Some builders want a lever on one side of a servo's shaft only, to drive a bracket plate or pull a thin wire link at a choice of radii. The shaft has a 20-tooth spline, module 0.22, 30 degrees, 4.8 mm across and 3.5 mm long, with an M2 thread in its end; the screw is 4 mm long with a 4.0 x 1.6 mm head. The servo's case ends 4.0 mm below the spline's tip. The plate, 1.2 mm thick with a 7.4 mm opening round the shaft, has its top face 0.1 mm below that tip. It is held by two 1.4 x 3 mm thread-forming screws from below, 6.8 and 12.8 mm from the axis. Stall torque is 0.216 N m. Indoor use; 20,000 a year.

The two screws are only 6 mm apart, so stall loads each with 216 / 6 = 36 N and bends the arm in its own plane. At the inner screw the arm is 4.7 wide and 2.0 thick, which gives about 30 MPa. Nylon takes that, holds a formed thread and gives a little under a knock. A moulding makes spline and arm in one shot.

The hub is 6.9 across to pass the plate's opening, and 4.6 high. Its socket is 2.7 deep, so it ends 1.3 above the case. Above the socket 0.9 mm of nylon is left for the screw to clamp, with a 4.6 recess for its head. That leaves 3.1 mm of thread in the shaft.

Six 1.0 holes at 2 mm pitch start 4.8 from the axis. The second and fifth match the plate, and the others give a wire link its choice of radii. The arm tapers to 4 mm at its tip.

The model, in CadQuery:

```python
"""Single horn, drawn upside down: z = 0 is its outer face, +z points toward the servo, and the spline's tip comes to z = 1.9."""

import math
import cadquery as cq

DRAFT = 0.5
# micro servo spline, 20 teeth, 4.8 across
SPLINE_MODULE, SPLINE_TEETH, SPLINE_TIP, SPLINE_ANGLE = 0.22, 20, 4.8, 30
HORN_HUB_D, HORN_H, ARM_ROOT_W, ARM_TIP_D, ARM_REACH = 6.9, 4.6, 5.4, 4.0, 16.3
HORN_HOLE, HORN_SCREW_HOLE, SOCKET_DEPTH, SOCKET_CREST_D = 1.0, 2.2, 2.7, 4.2
HORN_HOLES = [4.8 + 2.0 * k for k in range(6)]
ARM_T, RECESS_D, RECESS_DEPTH = 2.0, 4.6, 1.0


def level(z):
    return cq.Workplane("XY", origin=(0, 0, z))


def polar(r, angle):
    return r * math.cos(angle), r * math.sin(angle)


def root_d(module, teeth):
    return module * (teeth - 2.5)


def toothed(module, teeth, tip_d, angle, z):
    """Outline of an involute gear with a tooth on +x."""
    pressure = math.radians(angle)
    base = module * teeth / 2 * math.cos(pressure)
    root, tip, pitch = root_d(module, teeth) / 2, tip_d / 2, 2 * math.pi / teeth
    foot = max(base, root)
    flank = [foot + (tip - foot) * share for share in (0, 0.1, 0.3, 0.6, 1)]

    def half(r):
        roll = math.acos(base / r)
        return math.pi / 2 / teeth + math.tan(pressure) - pressure - math.tan(roll) + roll

    outline = level(z).moveTo(*polar(root, -half(foot)))
    for k in range(teeth):
        mid = k * pitch
        rise = [polar(r, mid - half(r)) for r in flank]
        fall = [polar(r, mid + half(r)) for r in flank]
        if foot > root:
            outline = outline.lineTo(*rise[0])
        outline = (
            outline.threePointArc(rise[1], rise[2])
            .threePointArc(rise[3], rise[4])
            .threePointArc(polar(tip, mid), fall[4])
            .threePointArc(fall[3], fall[2])
            .threePointArc(fall[1], fall[0])
        )
        if foot > root:
            outline = outline.lineTo(*polar(root, mid + half(foot)))
        outline = outline.threePointArc(
            polar(root, mid + pitch / 2), polar(root, mid + pitch - half(foot))
        )
    return outline.close()


tip = ARM_REACH - ARM_TIP_D / 2
arm = (
    level(0)
    .moveTo(0, -ARM_ROOT_W / 2)
    .lineTo(tip, -ARM_TIP_D / 2)
    .threePointArc((ARM_REACH, 0), (tip, ARM_TIP_D / 2))
    .lineTo(0, ARM_ROOT_W / 2)
    .close()
    .pushPoints([(x, 0) for x in HORN_HOLES])
    .circle(HORN_HOLE / 2)
    .extrude(ARM_T)
)

hub = (
    level(0)
    .circle(HORN_HUB_D / 2)
    .extrude(HORN_H, taper=DRAFT)
    .faces(">Z")
    .edges()
    .fillet(0.2)
)

# socket for the 20-tooth spline
socket = (
    toothed(SPLINE_MODULE, SPLINE_TEETH, SPLINE_TIP, SPLINE_ANGLE, HORN_H)
    .extrude(-SOCKET_DEPTH)
    .union(level(HORN_H).circle(SOCKET_CREST_D / 2).extrude(-SOCKET_DEPTH))
)
lead_in = cq.Workplane(
    obj=cq.Solid.makeCone(
        SPLINE_TIP / 2 - 0.4, SPLINE_TIP / 2 + 0.1, 0.5, pnt=cq.Vector(0, 0, HORN_H - 0.5)
    )
)

result = (
    arm.union(hub)
    .cut(socket)
    .cut(lead_in)
    .cut(level(0).circle(RECESS_D / 2).extrude(RECESS_DEPTH))
    .cut(level(0).circle(HORN_SCREW_HOLE / 2).extrude(HORN_H))
)
```
